The four fingers of a prosthetic hand hinge on one line at the knuckles. Two of these pins enter from opposite sides, and each carries two fingers.

Distances run outward from the middle of the knuckle row.
- Chamber for both pins' ends: to 1.8 mm, open below
- Last wall: 1.8 to 6.9 mm. Its opening is 5.5 mm wide from 2.1 mm above the axis to 1.6 mm below, then 2.0 mm wide down to 3.1 mm
- Finger slots: 6.9 to 14.1 and 27.9 to 35.1 mm; the fingers' bores are 6.3 mm
- Lugs between and outside: bore 6.2 mm with a flat 2.1 mm from the axis; the outer face is at 41 mm, with a recess 7.9 × 5.5 mm and 1 mm deep
- Each finger swings 90° and, if it alone is blocked, loads the pin with up to 104 N
- Removable for repair
- 80 a year

A 6 mm shank runs in both fingers with 0.3 mm of play and is a push fit in the lugs. It is PLA, printed solid and lying on a flat 2 mm from the axis; the same flat keys it. An oblong head, 7.6 × 5.2 mm, sits 1 mm deep in its recess and stands 2.2 mm proud, so it can be gripped for removal.

The pin ends 0.2 mm short of the middle, leaving half the chamber to its partner. Two leaves, 0.9 mm thick, snap their barbs into the chamber behind the last wall, with 0.3 mm of end play. They can be squeezed from below.

Between them a core 1.8 mm wide and about 5 mm high carries the inner finger's load into that wall. Half of 104 N at about 1.5 mm bends it with 78 N mm; over 5 × 1.8² / 6 = 2.7 mm³ that is 29 MPa. It is the pin's weakest section, and a hard blow on a straight finger would find it first.

The model, in FreeCAD:

```python
"""Long pin, drawn as it is printed, with its flat down; in the knuckles the flat is on top.
The origin, under the head, lies 40 mm from the middle of the knuckle row."""

import math

import FreeCAD as App
import Part
from FreeCAD import Vector

PUSH_PLAY = 0.2
LEAD_IN = 0.4
PIN_D, WRIST_PIN_D = 6, 8
PIN_FLAT = {PIN_D: 2, WRIST_PIN_D: 2.2}  # from the axis to the flat that keys a pin and lies on the printer's bed
HEAD_W = 7.6
HEAD_H = 5.2
PROUD_HEAD = 3.2
PROUD_SEAT = 1
LEAF_L, LEAF_T, LEAF_TOP, LEAF_SUNK, SLIT_W = 6.3, 0.9, 1.4, 0.4, 0.8  # going in, a leaf strains 1.2 % and its tip takes 0.45 of the slit
BARB_H = 0.5
BARB_LAND = 0.4
BARB_L = 1.3
END_PLAY = 0.3
KNUCKLE_W = 82
BARB_CHAMBER_W = 3.6  # in the middle lug, open below


def core_half(d):
    return d / 2 - LEAF_SUNK - LEAF_T - SLIT_W


def flatted(arc, length):
    """A bar towards -y whose section is the arc, closed by the flat."""
    flat = Part.LineSegment(arc.EndPoint, arc.StartPoint)
    section = Part.Face(Part.Wire([arc.toShape(), flat.toShape()]))
    return section.extrude(Vector(0, -length, 0))


def snap_shank(d, barb_at):
    """Under the head is the origin; it points to -y. Core, leaves and barbs all stand on the flat on which it is printed.

    The journal has no taper: the core keeps its full diameter into the last wall and carries the load there, and the sunk leaves only retain.
    """
    r, leaf, core = d / 2, d / 2 - LEAF_SUNK, core_half(d)
    root, barb, tip = LEAF_L - barb_at, -barb_at, -barb_at - BARB_L
    flat = PIN_FLAT[d]

    half_flat = math.sqrt(r**2 - flat**2)
    circle = Part.Arc(Vector(half_flat, 0, -flat), Vector(0, 0, r), Vector(-half_flat, 0, -flat))
    journal = flatted(circle, barb_at)

    barb_r = r - PUSH_PLAY / 2
    ellipse = Part.Ellipse(Vector(leaf + BARB_H, barb, 0), Vector(0, barb, barb_r), Vector(0, barb, 0))
    low = math.asin(flat / barb_r)
    barbs = flatted(Part.ArcOfEllipse(ellipse, -low, math.pi + low), BARB_L)
    shank = journal.fuse(barbs)

    # Sunk sides, the barbs' lead-in, and the slits
    def at(x, y):
        return Vector(x, y, -d)

    sunk = Part.makePolygon([
        at(leaf, root), at(leaf, barb), at(r + 1, barb), at(r + 1, root + 1 + LEAF_SUNK), at(leaf, root),
    ])
    lead_in = Part.makePolygon([
        at(leaf, tip), at(leaf + 2 * BARB_H, tip), at(leaf + 2 * BARB_H, tip + 2 * (BARB_L - BARB_LAND)), at(leaf, tip),
    ])
    inner, outer, mouth = core, core + SLIT_W, tip - SLIT_W
    slit = Part.Wire([
        Part.makeLine(at(inner, mouth), at(outer, mouth)),
        Part.makeLine(at(outer, mouth), at(outer, root)),
        Part.Arc(at(outer, root), at(core + SLIT_W / 2, root + SLIT_W / 2), at(inner, root)).toShape(),
        Part.makeLine(at(inner, root), at(inner, mouth)),
    ])
    cuts = [Part.Face(outline).extrude(Vector(0, 0, 2 * d)) for outline in (sunk, lead_in, slit)]

    # The leaves are lower than the core
    cuts.append(Part.makeBox(r, 2 * LEAF_L, r, Vector(core, root - 2 * LEAF_L, LEAF_TOP)))

    for tool in cuts:
        shank = shank.cut(tool)
        shank = shank.cut(tool.mirror(Vector(0, 0, 0), Vector(1, 0, 0)))
    return shank.removeSplitter()


grip = (KNUCKLE_W - BARB_CHAMBER_W) / 2 - PROUD_SEAT
head = PROUD_HEAD

# The oblong head of a digit's pin
pin_head = Part.makeBox(HEAD_W, head, HEAD_H, Vector(-HEAD_W / 2, 0, -PIN_FLAT[PIN_D]))
pin_head = pin_head.makeChamfer(LEAD_IN, [e for e in pin_head.Edges if e.CenterOfMass.y > head - 0.01])

pin = snap_shank(PIN_D, grip + END_PLAY).fuse(pin_head).removeSplitter()

result = pin
Part.show(result)
```
